A floor-cleaning robot carries its lithium pack in its belly. This part closes the bay and opens only for service. Origin: floor under the robot's centre, x right, y ahead, in mm.

- Recess in the belly: x −15.3 to 67.3, y 13.7 to 93.8, corners rounded 2.3. It is bounded by a 94.8 radius about the origin and a 25.7 radius about (0, 116), where the caster swivels.
- The recess runs from z 10, the belly's face, up to z 12.5. Nothing may stand below z 10.
- Pilot holes for 2.6 mm thread-forming screws with 2.2 mm high heads: (37.5, 82), (−8, 82), (54.5, 20.5), (−2.5, 20.5). Round each, the recess is 8.5 wide and goes up to z 14.
- Pack: 70 × 37, centred at (25.5, 46.5), underside at z 13, 200 g. It mustn't rattle. The bay is 40 wide.
- The robot may ground here with 32 N.
- A rating label must not scrape off.
- 50,000 a year.

The hatch lies beside lithium cells, so it is flame-retardant PC-ABS, injection moulded as a flat plate. It is 2.5 mm thick and fills the recess flush, with 0.3 mm of gap round the edge. Grounding with 32 N on the 40 mm span gives 320 N mm, or about 9.5 MPa over a 40 mm wide strip, where the label field leaves 2.25 mm. In the grooves for the foam 1.75 mm is left, and the same moment would give about 16 MPa; PC-ABS yields above 50 MPa.

A 2.2 mm screw head would leave almost nothing under it in a 2.5 mm plate. The plate therefore swells upward into the 8.5 mm pockets. Each head sits in a 2.4 mm deep hole and bears on 1.6 mm of plastic.

Two strips of soft flame-retardant polyurethane foam, 2 mm thick, 10 mm wide and 64 mm long, keep the pack from rattling, one under each row of cells. Rigid ribs would only just touch it: pack and bay vary by some 0.3 mm, so the 0.5 mm gap over the plate may be 0.2 or 0.8 mm, and the pack would be loose or bow the plate. On a flat plate, 1 mm foam would be crushed to a fifth in the narrowest gap. The strips are therefore stuck into grooves 0.5 mm deep, where the pack squeezes them to 1 mm, and to between 0.7 and 1.3 mm at the limits. The foam takes some 4 kPa to squeeze by 40%. At 1.3 mm the round cells still meet 7 mm of each strip's width, 2 × 64 × 7 or about 900 mm² in all; at 3 kPa on average that gives 2.7 N, more than the pack's weight of 2 N. The label lies in a field sunk 0.25 mm into the underside, so it stays clear when the robot grounds.

CAD program (build123d, mm):

```python
"""Battery hatch."""

import math
from functools import cache
from build123d import *

WALL, THIN = 2.5, 1.6
DRAFT = 1.0
PLAY = 0.3
SIDES = (1, -1)  # right, left
CLEAR = 2.9
BELLY_Z, EDGE_Z = 10, 17
FLAT_R = 95
RAMP_R = 140
DISH_Z, DISH_R = 19, 29
HATCH = (-15, 67, 14, 93.5)
HATCH_SCREWS = [(37.5, 82), (-8, 82), (54.5, 20.5), (-2.5, 20.5)]
CASTER_Y = 116
CASTER_WELL_D = 47
BRUSH_AT = (98, 84)
BATTERY_AT, BATTERY_SIZE, CELL_D = (25.5, 46.5), (70, 37, 37), 18.5


def both_sides(points):
    return [(side * x, y) for side in SIDES for x, y in points]


def disc(d, *places):
    with BuildSketch() as sketch:
        with Locations(*(places or [(0, 0)])):
            Circle(d / 2)
    return sketch.sketch


def oblong(width, height, *places, r=0):
    with BuildSketch() as sketch:
        with Locations(*(places or [(0, 0)])):
            if 2 * r >= min(width, height):
                SlotOverall(max(width, height), min(width, height), rotation=90 * (height > width))
            elif r:
                RectangleRounded(width, height, r)
            else:
                Rectangle(width, height)
    return sketch.sketch


def rect(x0, x1, y0, y1, r=0):
    return oblong(abs(x1 - x0), abs(y1 - y0), ((x0 + x1) / 2, (y0 + y1) / 2), r=r)


def rounded(outline, *corners):
    """The outline with the corner nearest each (x, y, radius) rounded."""
    with BuildSketch() as sketch:
        add(outline)
        for x, y, r in corners:
            fillet(sketch.vertices().sort_by_distance((x, y, 0))[0], r)
    return sketch.sketch


def poly(*points):
    """A polygon; a third number rounds that corner."""
    flat = [p[:2] for p in points]
    clockwise = sum(a[0] * b[1] - b[0] * a[1] for a, b in zip(flat, flat[1:] + flat[:1])) < 0
    with BuildSketch() as sketch:
        Polygon(*(flat[::-1] if clockwise else flat), align=None)
    return rounded(sketch.sketch, *(p for p in points if len(p) == 3))


def edges_at(edges, level, on=Plane.XY):
    """Those that lie so far from the plane."""
    return [edge for edge in edges if all(abs(on.to_local_coords(edge @ k).Z - level) < 0.001 for k in (0, 0.5, 1))]


def tapered(sketch, start, end, draft=DRAFT, on=Plane.XY, r=0):
    """The sketch, true to size at start, extruded to end; it narrows on the way by the draft, and r rounds its edges at the end."""
    way = on.z_dir * math.copysign(1, end - start)
    solids = extrude(on.offset(start) * sketch, abs(end - start), dir=way, mode=Mode.PRIVATE).solids()
    if draft:
        neutral = Plane(on.offset(start).origin, z_dir=way)
        solids = [s.draft([f for f in s.faces() if abs(f.normal_at().dot(way)) < 0.01], neutral, draft) for s in solids]
    if r:
        solids = [s.fillet(r, edges_at(s.edges(), end, on)) for s in solids]
    return Part(solids)


def pad(sketch, start, end, draft=DRAFT, on=Plane.XY, r=0):
    add(tapered(sketch, start, end, draft, on, r))


def pocket(sketch, mouth, floor, draft=DRAFT, on=Plane.XY, r=0):
    add(tapered(sketch, mouth, floor, draft, on, r), mode=Mode.SUBTRACT)


def bore(d, mouth, floor, *places, on=Plane.XY):
    pocket(disc(d, *places), mouth, floor, 0, on)


def spun(*profile, at=(0, 0)):
    """The profile (radius, z) revolved about an upright axis."""
    return Pos(*at) * revolve(Plane.XZ * poly(*profile), Axis.Z, mode=Mode.PRIVATE)


def dishes(lift):
    """The hollows round the side brush and its blank, raised by lift."""
    return [spun((0, DISH_Z + lift), (17, DISH_Z + lift, 14), (DISH_R, BELLY_Z - 1 + lift), (0, BELLY_Z - 1 + lift), at=place) for place in both_sides([BRUSH_AT])]


@cache
def belly(lift=0):
    """All that lies above the underside, raised by lift."""
    with BuildPart() as above:
        add(spun((0, BELLY_Z + lift), (FLAT_R, BELLY_Z + lift), (RAMP_R, EDGE_Z + lift), (330, EDGE_Z + lift), (330, 150), (0, 150)))
        add(dishes(lift), mode=Mode.SUBTRACT)
    return above.part


def seat_z(x, y):
    """Where the sunk head of a cover's screw bears."""
    return round(BELLY_Z + max(math.hypot(x, y) - FLAT_R, 0) * (EDGE_Z - BELLY_Z) / (RAMP_R - FLAT_R) + 2.4, 1)


def sunk_seats(places):
    for place in places:
        z = seat_z(*place)
        add(tapered(disc(8, place), z - 3.5, z + THIN) & belly(0.5))
        pocket(disc(5.6, place), z - 4, z)
        bore(CLEAR, z, z + THIN, place)


def hatch_outline(grow=0):
    x0, x1, y0, y1 = HATCH
    return rect(x0 - grow, x1 + grow, y0 - grow, y1 + grow, 2 + grow) & disc(2 * (FLAT_R - 0.5 + grow)) - disc(CASTER_WELL_D + 5 - 2 * min(grow, PLAY), (0, CASTER_Y))


with BuildPart() as hatch:
    pad(hatch_outline(), BELLY_Z, BELLY_Z + WALL, 0)
    sunk_seats(HATCH_SCREWS)
    pocket(rect(HATCH[0] + 4, HATCH[1] - 4, HATCH[2] + 11, HATCH[3] - 16, 1) & disc(2 * FLAT_R - 6), BELLY_Z, BELLY_Z + 0.25, 0)  # label field
    pocket(oblong(BATTERY_SIZE[0] - 5, 11, *[(BATTERY_AT[0], BATTERY_AT[1] + side * CELL_D / 2) for side in SIDES]), BELLY_Z + WALL, BELLY_Z + WALL - 0.5, 0)  # grooves for foam strips 64 x 10 x 2 under the pack

result = hatch.part
```
